This is the base and fixed jaw of a microscope's slide holder, which rides on a rail across the stage. Origin: the slide's right rear corner, on the stage; x right, y rearward.
- Slide: 76 x 26 x 1 mm. An arm pushes its left front corner toward the origin with about 0.5 N.
- Rail: top at z 0.25, y 31 to 37.4, M3 threads at (-66, 34.2) and (0, 34.2).
- Arm: 1 mm thick, level with this part; its 17.2 mm hub turns about (-104, 25). Stop it 3° past the slide and 30° open. When it touches the slide, its straight stop edge runs out from the pivot at -40° from +x, and its 6 mm wide thumb tab points along -x.
- Cap over the hub: two M2 screws from above, 12 mm from the pivot, at 5° and 85° from +x.
- Lenses pass at z 1.3.
- Travel reads to 0.1 mm against the stage's millimetre scale, which starts at y 38.6.
- Wiped with 70% ethanol; 2,000 a year.

The lenses decide the thickness. On the rail, a 1 mm sheet ends at 0.25 + 1 = 1.25 mm, just 0.05 mm below them; 1.5 mm sheet would be struck. Ordinary 1 mm sheet may be 0.05 mm or more too thick, which takes up the whole gap, so the sheet is ordered with limits of 0.90 and 1.00 mm, and measured before cutting. Stainless 304 needs no coating that would add to this, and a laser cuts the whole outline at 2,000 a year without a press tool.

The slide's rear edge rests on two lands, 16 and 8.8 mm long, with a recess between them, so a slightly bowed edge still sits firmly. The right jaw reaches 1 mm past the front of the slide's 26 mm end. A 2.4 mm hole in the corner keeps the slide's own corner from touching first.

A 17.8 mm hole leaves 0.3 mm round the arm's hub. The edges beside it are the arm's two stops.

The cap's M2 holes are tapped in the sheet and give 1 / 0.4 = 2.5 turns, or 0.9 / 0.4 = 2.25 in the thinnest sheet. Ten engraved divisions of 0.9 mm at the rear edge form the vernier.

The part in FreeCAD (millimetres):

```python
"""Holder plate. The slide's right rear corner, on the stage, is at (46, 13, 152) here."""

from math import cos, radians, sin
import FreeCAD as App
import Part
from FreeCAD import Vector

UP = Vector(0, 0, 1)
CLEAR = {2: 2.4, 2.5: 2.9, 3: 3.4, 4: 4.5}
TICK = 0.12
TABLE_Z = 152
BAR_STEM = (44, 50.4)
X_GIB_T = 1
BAR_Y, BAR_WALL = sum(BAR_STEM) / 2, BAR_STEM[1] + X_GIB_T
HOLDER_Z, HOLDER_T = TABLE_Z + 0.25, 1  # as thin as the slide, so that it passes under an objective in focus; sheet of 0.90 to 1.00
SLIDE, SLIDE_CORNER = (76, 26, 1), (46, 13)  # standard microscope slide
HOLDER_SCREWS, PIVOT, ARM_RANGE = [(-20, BAR_Y), (46, BAR_Y)], (-58, 38), (-30, 3)
CAP_D = 17.5
CAP_EARS = (5, 85)
HOLDER_TICKS = [((14 + 0.9 * k, BAR_WALL - 0.2), (14 + 0.9 * k, BAR_WALL - (2.2 if k % 5 else 3.2))) for k in range(11)]


def polar(r, angle):
    return Vector(r * cos(radians(angle)), r * sin(radians(angle)), 0)


def prism(corners, along):
    return Part.Face(Part.makePolygon(corners + corners[:1])).extrude(along)


def ticks(lines, z):
    """Engraved vee lines."""
    cuts = []
    for start, end in lines:
        a, b = Vector(*start, z), Vector(*end, z)
        n = (b - a).normalize().cross(UP) * TICK
        cuts.append(prism([a + n, a - n, a - UP * TICK], b - a))
    return cuts


def round_pivot(r, angle):
    return Vector(*PIVOT, 0) + polar(r, angle)


def opened(t):
    """The tab stops on this edge."""
    return round_pivot(t, 180 + ARM_RANGE[0]) + polar(3, 90 + ARM_RANGE[0])


x, y = SLIDE_CORNER
outline = [(x, -14), (x + 13, -14), (x + 13, BAR_WALL), (-44, BAR_WALL), (-48, 53.5), (-64, 53.5), opened(13.5), opened(0), PIVOT,
           round_pivot(13.5, -40 + ARM_RANGE[1]), (x - SLIDE[0], y), (-14, y), (-10, 28), (x - 12, 28), (x - 10, y), (x, y)]
plate = prism([Vector(*p) + UP * HOLDER_Z for p in outline], UP * HOLDER_T)

# upright edges at the right and back corners
corners = []
for e in plate.Edges:
    c = e.CenterOfMass
    if abs(c.z - HOLDER_Z - HOLDER_T / 2) < 0.01 and (c.x > x + 1 or c.y > 50):
        corners.append(e)
plate = plate.makeFillet(2, corners)

holes = []
for places, d in (([PIVOT], CAP_D + 0.3), ([SLIDE_CORNER], 2.4), (HOLDER_SCREWS, CLEAR[3]), ([round_pivot(12, a) for a in CAP_EARS], 2)):
    for p in places:
        base = Vector(*p) + UP * (HOLDER_Z - 1)
        # the seam is turned to the open side of the holes that break the outline
        holes.append(Part.makeCylinder(d / 2, HOLDER_T + 2, base).rotated(base, UP, 225))

result = plate.cut(holes).cut(ticks(HOLDER_TICKS, HOLDER_Z + HOLDER_T))
Part.show(result)
```
